In a roasting machine a tall post steadies the top of a heavy spit. When the machine leans, the post tries to fold at its foot; this part must carry that moment forward along the deck.

Measured from the deck, and from the middle of the post:
- The post is a 40 mm square steel tube, welded to the deck.
- A steel plate stands 216 mm in front of the post's front face. It reaches 27 mm left and 37 mm right of the post's middle, and is 171 mm high.
- A motor hangs between them, its underside 102.8 mm above the deck.
- The post's top is pushed fore and aft with up to 113 N, 1,143 mm above the deck.
- An 8 mm cable crosses 32 mm behind the plate, 46 mm up. Two 3 mm leads cross at 102 mm, 36 mm up. Their grommets need 20 mm holes.
- Fat and damp occur. Make 150 a year.

The push gives 113 × 1.143 = 129 N m at the post's foot. An upright web between post and plate carries this best, because all its depth works in bending.

I make it a flat rectangle of 4 mm stainless 304, 216 mm long and 96 mm high, laser-cut and welded along the deck and at both ends. The height leaves 6.8 mm under the motor. At the hole that lies further from mid-height the section modulus is still about 5,400 mm³, so the stress is 129,000 / 5,400 = 24 MPa.

The web stands 8 to 12 mm left of the post's middle, so it meets both the post and the plate. Both 20 mm cable holes lie near mid-height, where they cost little strength. There are no bends and no machining.

The part in CadQuery (millimetres):

```python
"""Post brace. Carries the post's bending moment forward to the steel plate.

The origin is on the floor under the spit: the deck is at z = 34, the post's middle at x = -235, y = 374, and the front lies toward -y.
"""

import cadquery as cq

PLATE = 8
BASE_Z = 26
DECK = BASE_Z + PLATE
X_WALL_BACK = 130
POST = 40
POST_AT = (-235, 374)
BRACE_X, BRACE_T, BRACE_TOP = -247, 4, 130
GROMMET = 20
LEDGE_CABLE_AT = (170, 80)
X_SWITCH_CABLE_Z = 70
BRACE_CABLES_AT = (LEDGE_CABLE_AT, (240, X_SWITCH_CABLE_Z))

front = X_WALL_BACK + PLATE
back = POST_AT[1] - POST / 2

brace = (
    cq.Workplane("YZ", origin=(BRACE_X, 0, 0))
    .moveTo(front, DECK)
    .rect(back - front, BRACE_TOP - DECK, centered=False)
    .pushPoints(BRACE_CABLES_AT)
    .circle(GROMMET / 2)
    .extrude(BRACE_T)
)

result = brace
```
